This part closes the cylinder of a pneumatic gripper and is its face to the robot. Heights run from the robot's face, angles from the air ports.

- Robot adapter: 20 h7 spigot needing 6 mm of depth; four M3 screws at 20, 160, 200 and 340° that thread into the housing; a 4 mm dowel at 0°. Screws and dowel are on a 38 mm circle.
- Housing: face at 5 mm, outside 45 mm, bore 32.6 mm. M3 threads for this part at 37, 143, 217 and 323° on the same circle. A 3 mm pin at 115° on it stands 3 mm proud.
- The lower air port opens into the bore from 8.5 mm up.
- The piston, a 12 mm boss, lands at 9.5 mm with 554 N.
- Switch leads come down at 60, 180 and 300°, outside radius 17.8 mm.
- Air up to 8 bar.
- 3,000 a year.

The cap must seal, centre on the bore and stop the piston. It is turned from 6061-T6, then milled and drilled, and nickel-plated.

A 32.54 mm spigot centres it and rises to 9.5 mm, where the piston lands. With the 6 mm adapter recess below, 3.5 mm of floor remains. The O-ring groove lies at 5.9 to 7.9 mm, under the port's edge. Its 30.2 mm floor squeezes a 1.5 mm cord to 1.2 mm.

Air pushes the cap off with 0.8 × 835 = 668 N, or 167 N on each of its four screws. Their heads sink into 3.2 mm counterbores. The adapter's screws pass through 3.7 mm holes, so they pull on the housing and not on the cap.

The pin's slot is radial, 3.04 mm wide and 3.6 mm long: it sets the angle and leaves centring to the spigot. With pin and slot at 115°, a cap turned by 180° would still meet all its screw threads, and the pin would stand in the notch at 300° with 0.6 mm to spare. The leads would then be shut in and the dowel hole would lie opposite the ports. So the slot lies at 105°, and the housing's designer is asked to move the pin there too, by 10°; on a pin left at 115° this cap seats only when turned by 180°, the wrong way, so it must not go on a housing whose pin has not moved. At 105° the pin strikes metal on a turned cap over 2.4 of its 3 mm, and the slot stays 1.4 mm clear of the 4 mm hole at 90°. Three notches 8 mm wide let the leads out. Two shallow 4 mm holes lie at 90 and 270°.

The model, in build123d:

```python
"""Base cap."""

from math import cos, radians, sin, tan
from build123d import *

CAP_H = 5
SENSOR_ANGLES = (60, 180, 300)  # from the ports
EDGE = 0.3  # usual chamfer
PLAY = 0.06  # of the spigot in the housing's bore; plating takes 0.02 to 0.04 of it
DRILL_POINT = 118
M3_CLEAR = 3.4
BODY_D = 45
MOUTH_D = 32.6
RECESS_D, RECESS_DEPTH = 20, 6  # takes a 20 h7 centring spigot
CENTRE_MARK_D = 1
HOLE_CIRCLE_R = 19
CAP_SCREW_ANGLES = (37, 143, 217, 323)
MOUNT_ANGLES, MOUNT_D = (20, 160, 200, 340), 3.7  # M3 mounting screws pass through to the body
DOWEL_D = 4  # takes an ISO 2338 dowel, on the ports' side
FIXTURE_ANGLES, FIXTURE_D, FIXTURE_DEPTH = (90, 270), 4, 2.8
COUNTERBORE_D, COUNTERBORE_DEPTH = 6, 3.2
NOTCH_W, NOTCH_FLOOR_R, NOTCH_CORNER = 8, 16.5, 3
SPIGOT_D, SPIGOT_Z = MOUTH_D - PLAY, 9.5
CAP_GROOVE_D, CAP_GROOVE_Z = 30.2, 5.9
CORD_GROOVE_W = 2
CAP_PIN_ANGLE = 105  # the housing's pin moves here too: on a cap turned by half a turn it strikes metal, where at 115 it would enter a notch
CAP_SLOT_W, CAP_SLOT_L, CAP_SLOT_DEPTH = 3.04, 3.6, 3.3  # radial, so that the spigot alone centres; plating takes 0.02


def turned(x, y, angle):
    """The point x, y, turned about the axis."""
    a = radians(angle)
    return x * cos(a) - y * sin(a), x * sin(a) + y * cos(a)


def on_hole_circle(angles):
    return [turned(HOLE_CIRCLE_R, 0, a) for a in angles]


def point_length(d):
    return d / 2 / tan(radians(DRILL_POINT / 2))


CAP_PIN = turned(HOLE_CIRCLE_R, 0, CAP_PIN_ANGLE)


def half_section(*corners):
    """A sketch through (radius, height) corners, to be revolved about z."""
    with BuildSketch(Plane.XZ) as section:
        with BuildLine():
            Polyline(*corners, close=True)
        make_face()
    return section.sketch


def blind_hole(d, depth, pilot_d=None, pilot_depth=None, pointed=True):
    """The room of a hole along -z: chamfered mouth, full size and, if it is tapped or reamed, the drilled hole beyond."""
    pilot_d, pilot_depth = pilot_d or d, pilot_depth or depth
    tip = pilot_depth + (point_length(pilot_d) if pointed else 0)
    pilot = [(pilot_d / 2, -depth), (pilot_d / 2, -pilot_depth)] if pilot_d < d else []
    with BuildPart() as hole:
        revolve(half_section((0, 0), (d / 2 + EDGE, 0), (d / 2, -EDGE), (d / 2, -depth), *pilot, (0, -tip)), Axis.Z)
    return hole.part


r, spigot_r = BODY_D / 2, SPIGOT_D / 2
face_down = Rot(180, 0, 0)
with BuildPart() as cap:
    with BuildSketch():
        Circle(r)
        with PolarLocations(r, 3, start_angle=SENSOR_ANGLES[0]):
            RectangleRounded(2 * (r - NOTCH_FLOOR_R), NOTCH_W, NOTCH_CORNER, mode=Mode.SUBTRACT)
    extrude(amount=CAP_H)
    chamfer(cap.edges().group_by(Axis.Z)[0], EDGE)
    revolve(half_section(
        (0, CAP_H), (spigot_r, CAP_H), (spigot_r, CAP_GROOVE_Z), (CAP_GROOVE_D / 2, CAP_GROOVE_Z),
        (CAP_GROOVE_D / 2, CAP_GROOVE_Z + CORD_GROOVE_W), (spigot_r, CAP_GROOVE_Z + CORD_GROOVE_W),
        (spigot_r, SPIGOT_Z - EDGE), (spigot_r - EDGE, SPIGOT_Z), (0, SPIGOT_Z)), Axis.Z)
    with BuildSketch(Plane.XY.offset(CAP_H)), Locations(CAP_PIN):
        SlotOverall(CAP_SLOT_L, CAP_SLOT_W, rotation=CAP_PIN_ANGLE)
    extrude(amount=-CAP_SLOT_DEPTH, mode=Mode.SUBTRACT)
    with Locations(face_down):
        add(blind_hole(RECESS_D, RECESS_DEPTH, pointed=False), mode=Mode.SUBTRACT)
        add(blind_hole(CENTRE_MARK_D, RECESS_DEPTH), mode=Mode.SUBTRACT)
    with Locations(*on_hole_circle(CAP_SCREW_ANGLES)), Locations(face_down):
        CounterBoreHole(M3_CLEAR / 2, COUNTERBORE_D / 2, COUNTERBORE_DEPTH)
    with Locations(*on_hole_circle(MOUNT_ANGLES)):
        Hole(MOUNT_D / 2)
    with Locations((HOLE_CIRCLE_R, 0)), Locations(face_down):
        CounterSinkHole(DOWEL_D / 2, DOWEL_D / 2 + EDGE, counter_sink_angle=90)
    with Locations(*on_hole_circle(FIXTURE_ANGLES)), Locations(face_down):
        add(blind_hole(FIXTURE_D, FIXTURE_DEPTH), mode=Mode.SUBTRACT)

result = cap.part
```
